Bearings are set down by crane on a hinged arm beside an induction coil, and heated there to as much as 200 °C. This piece is the face they lie on, and also the arm's upper hinge eye. Datum: the hinge axis, at the finished top face; u runs to the arm's tip, v outward.

- Below it, a cast seat at -4 from u = 40 to 476, with a rim at v = 36.5 whose top is at -1. Two M5 threads at u = 81 and 431, v = 7.
- Hinge pin: 11.85 across, with a 90° head 15 across that must end flush. A fixed flange, 24 across, lies under the eye at -4.
- A fixed deck of the same height has its edge at v = -16; closed, the arm comes to rest against it. It swings open by 125°, and must clear the deck all the way.

Load 1,500 N on the seat. Glides under the arm take nearly all of it, so the hinge carries little but the arm, about 25 N. The stray field must not heat it much. 400 a year.

The face must stand 200 °C, knocks and a stray alternating field. Stainless 304 is non-magnetic and conducts poorly, so it picks up little heat of its own. It is laser-cut from 4 mm sheet to fill the seat; the holes are drilled and countersunk, and the edges brushed to a 0.3 mm chamfer because slings and hands pass over them.

The strip is 51.9 mm wide, with 0.3 mm to the cast rim. Its inner edge is at v = -15.7, 0.3 mm from the deck, so a ring can slide across without a step.

Past the seat it runs on alone for 40 mm to the pin. That overhang carries little but the arm's weight. The eye has a radius of 15.7 mm, level with the inner edge, which leaves 8 mm of metal round the pin's sunk head. The outer corner runs in to the eye along a tangent, so that the arm clears the deck as it swings; a square corner would strike it before the arm is fully open. All heads are flush, so nothing marks the bearing.

The part in build123d (millimetres):

```python
"""Near arm plate. The brief's datum, the hinge axis at the top face, is at (434, -92, 105); u runs along -x and v along -y."""

from math import acos, atan2, cos, hypot, sin
from build123d import *

NEAR, FAR = -1, 1
DOWN = (0, 0, -1)
CLEARANCE = {3: 3.4, 4: 4.5, 5: 5.5, 6: 6.6, 8: 9}
COUNTERSINK = 2.24  # ISO 10642 head, in diameters
DECK_TOP = 105
SHEET_BREAK = 0.3
ARM_X0 = -42
ARM_X1 = 415
ARM_HALF = 131
ARM_RIM = 2.5
PIVOT_X, PIVOT_Y, PIVOT_D, PIVOT_EYE = 434, 92, 12, 15.7
PLATE_T = 4
PIN_HEAD = 15
PLATE_SCREWS = ((3, 99), (353, 99))


def creases(part, within):
    """The sharp edges of a part whose middle lies in a region, each with the difference of its two faces' normals."""
    normals = {}
    for face in part.faces():
        for edge in face.edges().filter_by(lambda edge: within(edge @ 0.5)):
            normals.setdefault(edge, []).append(face.normal_at(edge @ 0.5))
    return {edge: (a - b[0]).normalized() for edge, (a, *b) in normals.items() if b and a.get_angle(b[0]) > 25}


def eye_strap(x0, half):
    """A strip along the near arm, from x0 to an eye round the pivot; its outer corner runs in to the eye along a tangent."""
    corner = (ARM_X1 + 3, -half)
    dx, dy = corner[0] - PIVOT_X, corner[1] + PIVOT_Y
    turn = atan2(dy, dx) + acos(PIVOT_EYE / hypot(dx, dy))
    touch = (PIVOT_X + PIVOT_EYE * cos(turn), PIVOT_EYE * sin(turn) - PIVOT_Y)
    inner = PIVOT_EYE - PIVOT_Y
    with BuildSketch() as strap:
        with BuildLine():
            Polyline((PIVOT_X, inner), (x0, inner), (x0, -half), corner, touch)
            ThreePointArc(touch, (PIVOT_X + PIVOT_EYE, -PIVOT_Y), (PIVOT_X, inner))
        make_face()
    return strap.sketch


def arm_plate(side):
    """The non-magnetic face that the bearing lies on, and the upper eye of the hinge."""
    with BuildPart() as plate:
        extrude(Pos(0, 0, DECK_TOP) * eye_strap(ARM_X0, ARM_HALF - ARM_RIM - 0.3), amount=PLATE_T, dir=DOWN)
        with Locations([(x, -y, DECK_TOP) for x, y in PLATE_SCREWS]):
            CounterSinkHole(CLEARANCE[5] / 2, 5 * COUNTERSINK / 2, counter_sink_angle=90)
        with Locations((PIVOT_X, -PIVOT_Y, DECK_TOP)):
            CounterSinkHole(PIVOT_D / 2, PIN_HEAD / 2, counter_sink_angle=90)
        if side == FAR:
            mirror(about=Plane.XZ, mode=Mode.REPLACE)
    return plate.part


sheet = arm_plate(NEAR)
thickness = PLATE_T
within = lambda point: True

with BuildPart() as part:
    add(sheet)
    chamfer([edge for edge in creases(part.part, within) if not edge.is_closed and abs(edge.length - thickness) > 0.05], SHEET_BREAK)

result = part.part
```
